On each side of a mobile robot a wheel-carrying rocker swings through nine degrees on a fixed journal, which is the part wanted here (60 a year). It stands on the outside of a 9.53 mm aluminium wall with a 14 mm hole centred 12.2 mm above the wall's lower edge, under which a 4.76 mm floor plate ends flush with the wall's outside, can be reached from inside, and carries two flanged sintered bushes of 19.05 mm bore that close by about 0.02 mm when pressed in; over their flanges they reach from 8.65 to 43.6 mm outside the wall. Fully loaded, the wheels push up with 600 N in a plane 69 mm outside the wall, and the rocker must come off for service.

The load acts well outside the bushes, so the journal is a cantilever. At its shoulder, 61 mm from the wheels' plane, 600 N gives 37 N·m; on 18.98 mm with the tapped hole inside, that is 55 MPa. Plain C45, turned from bar, has ample reserve.

A 34 mm flange spreads the tilting moment on the soft wall: 41 N·m over its 17 mm radius asks 2.4 kN of clamping, which one M8 bolt gives easily. The load presses the flange's upper half, which lies wholly on the wall; its lowest 4.8 mm cover the floor plate's edge, which must not stand proud. The spigot stops 0.8 mm short of the wall's inner face, so the bolt clamps the wall and not the spigot. It needs a large washer, 24 x 2 mm, for its head is 13 mm across flats and finds no seat round the 14 mm hole. The journal is 0.07 mm under the bushes' free bore, leaving about 0.05 mm to run in. The shoulder at 8.45 mm and the end at 43.9 mm leave 0.5 mm of end play. A second M8 thread in the outer end takes the bolt and a second 24 mm washer that keep the rocker on; a common 16 mm washer would slip through the bushes.

The model, in build123d:

```python
"""Pivot stub. z = 0 on the bay's wall, against which a bolt from inside draws its flange."""

import functools
from build123d import *

PITCH = {2: 0.4, 2.5: 0.45, 3: 0.5, 4: 0.7, 5: 0.8, 6: 1, 8: 1.25}
TAP_DRILL = {2: 1.6, 2.5: 2.05, 3: 2.5, 4: 3.3, 5: 4.2, 6: 5, 8: 6.8}
FIT = 0.02
THICK = 9.53
BAY_W = 226
FORK_IN = 155
BEAM_T = 31.75
BUSH_BORE = 19.05
BUSH_FLANGE = 1.6
BUSH_PLAY = 0.07
PIVOT_D = BUSH_BORE - BUSH_PLAY
PIVOT_SPIGOT = 14
PIVOT_FLANGE = 34


def profile(*points):
    """Half section for a revolve about z: (radius, z), or (radius, z, chamfer)."""
    corners = []
    for before, here, after in zip(points[-1:] + points[:-1], points, points[1:] + points[:1]):
        at = Vector(*here[:2])
        corners += [at + (Vector(*p[:2]) - at).normalized() * here[2] for p in (before, after)] if len(here) > 2 else [at]
    with BuildSketch(Plane.XZ) as half:
        with BuildLine():
            Polyline(*corners, close=True)
        make_face()
    return half.sketch


def facing(origin, z, x=None):
    return Location(Plane(origin, x_dir=x, z_dir=z))


@functools.cache
def spun(*points):
    with BuildPart() as body:
        revolve(profile(*points), Axis.Z)
    return body.part


def hole(places, *steps, point=False):
    """Sinks a hole along -z of each place: steps of (radius, depth); point: it ends in the drill's cone."""
    r, depth = steps[-1]
    with Locations(*places):
        add(spun((0, -steps[0][1]), *[(a, -b) for a, b in steps], (0, -depth - 0.6 * r * point)), mode=Mode.SUBTRACT)


def drilled(places, d, depth, point=False):
    hole(places, (d / 2, 0), (d / 2, depth), point=point)


def tapped(places, m, depth, through=None):
    """Thread to depth; the tap drill runs on through, or two pitches further."""
    core = TAP_DRILL[m] / 2
    if through == depth:
        drilled(places, m, depth)
    else:
        hole(places, (m / 2, 0), (m / 2, depth), (core, depth), (core, through or depth + 2 * PITCH[m]), point=not through)


def beneath(points, z):
    return [facing((x, y, z), (0, 0, -1), (1, 0, 0)) for x, y in points]


PIVOT_END = FORK_IN + BUSH_FLANGE + 0.3 - BAY_W / 2  # from the bay's wall, with end play

spigot, shoulder, inner = PIVOT_SPIGOT / 2 - FIT, FORK_IN - BEAM_T - BUSH_FLANGE - 0.2 - BAY_W / 2, 0.8 - THICK
with BuildPart() as stub:
    revolve(profile((0, inner), (spigot, inner, 0.5), (spigot, 0), (PIVOT_FLANGE / 2, 0, 0.3), (PIVOT_FLANGE / 2, shoulder, 0.3), (PIVOT_D / 2, shoulder), (PIVOT_D / 2, PIVOT_END, 0.5), (0, PIVOT_END)), Axis.Z)
    tapped([Pos(0, 0, PIVOT_END), *beneath([(0, 0)], inner)], 8, 16)

result = stub.part
```
